- The grip on one side of a corkscrew's handle; it should feel warm and look good at a restaurant table.
- Datum: head rivet axis, x toward the tail, y toward the back.
- It lies on a flat steel plate and follows that plate's back and belly to the tail at x = 118.
- The whole handle may be 16 mm thick and its steel core is 4.9 mm, which leaves 5.5 mm for each side.
- The plate has 2.1 mm through holes at (47, 8.8) and (106.8, -0.7).
- Folded steel levers lie beside the belly. Between x = 10 and 38 they reach up to y = 3.3; from there they slope down to y = 0.6 at x = 43.3 and stay below that up to x = 66. Past x = 41 they lie 3.5 to 4.5 mm above the plate. The scale must clear them.
- Wet hands, wine and a damp cloth; no dishwasher.
- Quantity: 100,000 a year.

Warmth and looks decide for wood: varnished mahogany, 4.5 mm thick, with the grain along the handle. It is routed from dry strip with a flat underside for glue.

The front edge runs obliquely from the back at about x = 29 to the belly at about x = 43. That clears the levers and leaves the head bare. It is bevelled at 30° over the outer 2 mm. Back and belly are rounded to a 4 mm radius, since these edges press into the palm.

Two brass pins back up the glue. Their holes are 2.1 mm and open in a 90° countersink, 3.8 mm across at the surface, so the rims of 3 mm domed heads lie below the wood. The front pin sits over 8 mm from the front edge, to keep the wood from splitting.

The part in FreeCAD (millimetres):

```python
"""Lower scale, drawn as the upper one and mirrored at the end.

z = 0 is the handle's middle plane. The finished part's glue face looks up, at z = -2.45, and its outside looks down.
"""

from math import radians, sin, sqrt, tan
import FreeCAD as App
import Part
from FreeCAD import Vector

SLOT = 2.5  # the gap between the handle's two steel plates
LINER_T = 1.2
SCALE_T = 4.5
PLAY = 0.1
CORE = SLOT / 2 + LINER_T
MID = CORE + SCALE_T  # half the thickness over scales and levers
PIN_D, PIN_HEAD_D, PIN_DOME_H = 2.0, 3.0, 0.4  # the head's rim lies sunk in the wood by its dome's height
FRONT_PIN, KNIFE_PIVOT = (47, 8.8), (106.8, -0.7)
PINS = [FRONT_PIN, KNIFE_PIVOT]
NOSE = [(-4.8, -4, 4.5), (-4.8, 7.3, 9), (11.5, 13, 60)]
BACK = [(49, 19.3, 100), (81, 10.4, 60), (94, 10.7, 5), (108, 4.5, 55)]
TAIL = (119.5, -7.5, 1.1)
BELLY = [(98.5, -5.5, 40), (78.5, 4.8, 38), (57, 0.7, 35)]
LUG = [(36, 0.7, 3), (33.5, -9, 3.5), (27, -9, 4), (20.5, -4, 5)]  # carries the worm
HANDLE = [*NOSE, *BACK, TAIL, *BELLY, *LUG]
SCALE_FRONT = [(28, 18.5, 0), (33, 8.5, 22), (45.5, -1, 0)]
SCALE_ROUND, SCALE_BEVEL, SCALE_BEVEL_ANGLE = 4.0, 2.0, 30


def outline(corners):
    """A face with these rounded corners, on the scale's top."""
    (x0, y0, _), (x1, y1, _) = corners[0], corners[-1]
    start = ((x0 + x1) / 2, (y0 + y1) / 2, 0)
    return Part.Face(line_through([start, *corners, start]))


def line_through(corners):
    """A line with these rounded corners, on the scale's top."""
    edges = []
    last = Vector(*corners[0][:2], MID)
    for before, (x, y, r), after in zip(corners, corners[1:], corners[2:]):
        corner = Vector(x, y, MID)
        if not r:
            edges.append(Part.LineSegment(last, corner).toShape())
            last = corner
            continue
        back = (Vector(*before[:2], MID) - corner).normalize()
        ahead = (Vector(*after[:2], MID) - corner).normalize()
        half = back.getAngle(ahead) / 2
        start = corner + back * (r / tan(half))
        middle = corner + (back + ahead).normalize() * (r / sin(half) - r)
        end = corner + ahead * (r / tan(half))
        edges.append(Part.LineSegment(last, start).toShape())
        edges.append(Part.Arc(start, middle, end).toShape())
        last = end
    edges.append(Part.LineSegment(last, Vector(*corners[-1][:2], MID)).toShape())
    return Part.Wire(edges)


def scale_edges():
    """The corners of the scale's back and belly, each running out past both its ends."""
    past_tail = [(TAIL[0] + (TAIL[0] - x) / 2, TAIL[1] + (TAIL[1] - y) / 2, 0) for x, y, _ in (BACK[-1], BELLY[0])]
    return [NOSE[-1], *BACK, past_tail[0]], [past_tail[1], *BELLY, LUG[0]]


def square_to(corners):
    """The placement square to the start of a line on the scale's top, with x to the line's right."""
    (x0, y0, _), (x1, y1, _) = corners[:2]
    way = Vector(x1 - x0, y1 - y0, 0).normalize()
    rotation = App.Rotation(Vector(way.y, -way.x, 0), Vector(0, 0, 1), way * -1, "XYZ")
    return App.Placement(Vector(x0, y0, MID), rotation)


def sweep(profile, corners):
    """The solid that a profile leaves along a line on the scale's top."""
    profile.Placement = square_to(corners)
    return line_through(corners).makePipeShell([profile], True, False, 1)


def make_upper_scale():
    front_outline = [*SCALE_FRONT, (45.5, -10, 0), (125, -10, 0), (125, 18.5, 0)]
    down = Vector(0, 0, -SCALE_T)
    scale = outline(HANDLE).extrude(down).common(outline(front_outline).extrude(down))

    arc_mid = SCALE_ROUND * (1 - sqrt(0.5))
    for edge in scale_edges():
        low, high = Vector(0, -SCALE_ROUND, 0), Vector(SCALE_ROUND, 0, 0)
        arc = Part.Arc(low, Vector(arc_mid, -arc_mid, 0), high).toShape()
        rest = Part.makePolygon([
            high,
            Vector(SCALE_ROUND, 0.5, 0),
            Vector(-0.5, 0.5, 0),
            Vector(-0.5, -SCALE_ROUND, 0),
            low,
        ])
        scale = scale.cut(sweep(Part.Wire([arc, *rest.Edges]), edge))

    lean = tan(radians(SCALE_BEVEL_ANGLE))
    bevel = Part.makePolygon([
        Vector(lean, -SCALE_BEVEL - 1, 0),
        Vector(lean, 1, 0),
        Vector(-(SCALE_BEVEL + 1) * lean, 1, 0),
        Vector(lean, -SCALE_BEVEL - 1, 0),
    ])
    scale = scale.cut(sweep(bevel, SCALE_FRONT))

    head_r = PIN_HEAD_D / 2 + PIN_DOME_H
    for x, y in PINS:
        hole = Part.makeCylinder((PIN_D + PLAY) / 2, SCALE_T, Vector(x, y, CORE))
        countersink = Part.makeCone(0, head_r, head_r, Vector(x, y, MID - head_r))
        scale = scale.cut(hole.fuse(countersink))
    return scale


result = make_upper_scale().mirror(Vector(0, 0, 0), Vector(0, 0, 1))
Part.show(result)
```
